Where the lead leaves the servo, something has to grip it, so that a tug never reaches the solder joints, and to soften the bend as the helicopter shakes.

The lead is flat: three wires side by side, each 1.6 mm. It is threaded through before it is soldered, so it must slide freely then and be held once the case is shut.

The case wall is 1.25 mm thick. Half of the opening is in each of two case parts; closed, it is 6.6 mm wide and 3.4 high. The part is laid into one half before the other closes on it. Inside, the circuit board's edge is 3.8 mm from the wall. Just behind the opening, two screw columns in the lower case part stand 8.7 mm apart, and the floor is 2.3 mm below the opening's middle. Outside, it may stand out by 5 mm at most, since the servo has to tip through its frame.

Expect exhaust oil, dust and vibration. 30,000 a year.

Free before closing and tight after it: the case itself can do the squeezing if the part is rubber. NBR is chosen because it stands oil.

The slot is 5.0 × 1.8 mm, 0.2 over the lead each way, and flared at the outer end where the lead goes in. The neck is 4 mm high in an opening of 3.4. Closing the case first shuts the slot, then squeezes the remaining rubber from 2.2 to 1.8 mm, nearly a fifth. That grips the lead and fills the notch. The holding force is to be tested.

Flanges of 8.6 × 4.4 × 1 mm lie on both sides of the wall, so the part can't be pulled out or pushed in. They overlap the opening by 1 mm at each side. The inner one just fits between the screw columns, with under 0.05 mm at each side and 0.1 mm over the floor; being rubber, it may touch them.

Outside, a boot 3.2 mm long tapers toward its tip and spreads the bend. The part ends 4.2 mm beyond the wall. It is pressed in a mould parted on the middle plane, around a flat core.

The part in CadQuery (millimetres):

```python
"""Strain relief. Two flanges on a neck, and a tapered boot; x = 0 is the case wall's inner face."""

import cadquery as cq

CASE_L = 41
LEAD_IN = 0.3
SLIP = 0.02
MOUTH_L = 38.5
WIRE_D = 1.6
SLOT_W, SLOT_H = 3 * WIRE_D + 0.2, WIRE_D + 0.2  # the lead slides through its strain relief until the case is closed
NOTCH_W = 6.6
NECK_H = 4  # the closed notch shuts the slot and squeezes the rubber by a fifth, onto the lead
NECK_L = (CASE_L - MOUTH_L) / 2 + 2 * SLIP
FLANGE_W, FLANGE_H, FLANGE_T = 8.6, 4.4, 1
BOOT_L, BOOT_ROOT, BOOT_TIP, BOOT_R = 3.2, (7.4, 3.9), (6.8, 3.5), 1.2


def lead_way():
    """The slot through the strain relief, flared where the lead goes in."""
    tip = NECK_L + FLANGE_T + BOOT_L
    flare = 2 * LEAD_IN
    return (
        cq.Workplane("YZ", origin=(-FLANGE_T, 0, 0))
        .slot2D(SLOT_W, SLOT_H)
        .workplane(offset=FLANGE_T + tip - 4 * LEAD_IN)
        .slot2D(SLOT_W, SLOT_H)
        .workplane(offset=4 * LEAD_IN)
        .slot2D(SLOT_W + flare, SLOT_H + flare)
        .loft(ruled=True)
    )


def flange(x):
    return (
        cq.Workplane("YZ", origin=(x, 0, 0))
        .rect(FLANGE_W, FLANGE_H)
        .extrude(FLANGE_T)
        .edges("|X")
        .fillet(BOOT_R / 2)
    )


neck = cq.Workplane("YZ").rect(NOTCH_W, NECK_H).extrude(NECK_L)

boot_root = cq.Sketch().rect(*BOOT_ROOT).vertices().fillet(BOOT_R).reset()
boot_tip = cq.Sketch().rect(*BOOT_TIP).vertices().fillet(BOOT_R).reset()
boot = (
    cq.Workplane("YZ", origin=(NECK_L + FLANGE_T, 0, 0))
    .placeSketch(boot_root, boot_tip.moved(cq.Location((0, 0, BOOT_L))))
    .loft(ruled=True)
)

result = (
    neck.union(flange(-FLANGE_T))
    .union(flange(NECK_L))
    .union(boot)
    .cut(lead_way())
)
```
